- Lengthens the threads for four M6 screws that hold a cabinet down on a square floor tube.
- The tube is 44 × 44 mm inside, with a 3 mm wall, and at least 1,100 mm long. The part goes in from an end and lies against the inside of the top wall.
- Datum: mid-length of the tube. The screws come down on its centreline at -435, -145, 145 and 435 mm.
- The top wall has 8 mm holes on the same line at -415, -125, 165 and 455 mm. Once the part is in, they are the only way to reach it.
- Each screw is pulled up with about 280 N when someone shoves the cabinet wall: 300 N × 1,500 mm / 400 mm between screw rows, over four screws.
- Indoors, inside a stainless frame.
- 800 a year.

A 3 mm wall gives an M6 screw only three turns. Another 3 mm behind it makes the thread 6 mm long, one screw diameter, which is my usual minimum in steel. The 280 N pull is small; the extra thread is there for tightening.

I use one strip for all four screws, because loose blocks could not be held in place deep inside a tube. It is laser cut from 3 mm 304 sheet, the same metal as the frame, and plug welded through the 8 mm holes.

- **Width 20 mm:** leaves 6 mm beside each plug weld, and slides easily into the 44 mm bore.
- **Length 940 mm:** runs 15 mm past the centre of the last weld, at 455 mm.

The M6 holes are tapped after welding, through wall and strip in one pass. Threads cut separately would not line up, and the screw would jam between them.

The model, in CadQuery:

```python
"""Tapping strip."""

import cadquery as cq

BASE_WALL = 3
STRIP_W = 20
STRIP_L = 940
CABINET_SCREW_YS = (-435, -145, 145, 435)

strip = (
    cq.Workplane("XY")
    .box(STRIP_W, STRIP_L, BASE_WALL, centered=(True, True, False))
    .pushPoints([(0, y) for y in CABINET_SCREW_YS])
    .circle(6 / 2)  # M6
    .cutThruAll()
)

result = strip
```
